- Carries the magnet rotor of a small brushless motor and drives the first sun gear of a robot joint.
- Positions along the axis, from the sun gear's front face:
  - sun gear, bore 3.04 mm: 0 to 2.5
  - front ball bearing 683 (3 x 7 x 3, inner ring 4.3 across): 3.3 to 6.3
  - magnet rotor, bore 4.24: 7.8 to 11.0
  - rear 683 bearing: 11.3 to 14.3
  - brass cup with the angle sensor's magnet, bore 3.04: 14.4 to its floor at 14.9
- Both bearings' inner rings must be held apart at these places.
- Up to 11,000 rpm; 41 mN m peak; 4 N of axial preload.
- Dry, inside a closed case.
- 840 a year.

Five things sit on one line, and the magnet turns close inside its stator, so everything is turned from one bar. The rotor's larger bore helps: a 4.2 mm body, 5 mm long, fills it, and its two ends are the shoulders for the bearings. At 4.2 mm they stay within the 4.3 mm inner rings and clear of the shields.

Both journals are 3.005 mm, a light press for the bearings, while sun gear and cup still slide on and are bonded. At 41 mN m the sun gear's bond, 2.2 mm long behind the shaft's chamfer, sees 27 N over 21 mm2, about 1.3 MPa, and the 3 mm shaft 8 MPa in torsion. Strength therefore doesn't choose the material. Stainless 303 cuts freely, doesn't rust under the bonds and is nearly non-magnetic beside the sensor's magnet. The ends have 0.3 mm chamfers to start the bearings.

The part in CadQuery (millimetres):

```python
"""Rotor shaft. The sun gear's front face lies at z = -18.6; the brief's positions run from there toward -z."""

import cadquery as cq

LEAD_IN = 0.3
END_PLAY = 0.1
ON_SHAFT = 0.005
ROTOR_BEARING = (3, 7, 3)  # 683
ROTOR_JOURNAL = ROTOR_BEARING[0] + ON_SHAFT
STATOR_FRONT = -23
WINDING_GAP = 0.5  # air all round the windings' heads: the shields stand on the core, by a spacer ring each
SHIELD_FRONT = STATOR_FRONT + WINDING_GAP
SHIELD_LIP = 0.6
SHIELD_SEAT = ROTOR_BEARING[2] - SHIELD_LIP
ROTOR_BODY_D = 4.2
ROTOR_SPAN = 5
SUN_FRONT = -18.6
ENCODER_GRIP = 0.5


def turned(profile):
    """A turned piece, from its (diameter, z) corners."""
    points = [(d / 2, z) for d, z in profile]
    return cq.Workplane("XZ").polyline(points).close().revolve(360, (0, 0), (0, 1))


C = LEAD_IN
ROTOR_FRONT = SHIELD_FRONT - SHIELD_SEAT
ROTOR_BACK = ROTOR_FRONT - ROTOR_SPAN
ROTOR_END = ROTOR_BACK - ROTOR_BEARING[2] - END_PLAY - ENCODER_GRIP
ROTOR_SHAFT_PROFILE = [
    (0, SUN_FRONT), (ROTOR_JOURNAL - 2 * C, SUN_FRONT), (ROTOR_JOURNAL, SUN_FRONT - C), (ROTOR_JOURNAL, ROTOR_FRONT), (ROTOR_BODY_D, ROTOR_FRONT),
    (ROTOR_BODY_D, ROTOR_BACK), (ROTOR_JOURNAL, ROTOR_BACK), (ROTOR_JOURNAL, ROTOR_END + C), (ROTOR_JOURNAL - 2 * C, ROTOR_END), (0, ROTOR_END),
]

result = turned(ROTOR_SHAFT_PROFILE)
```
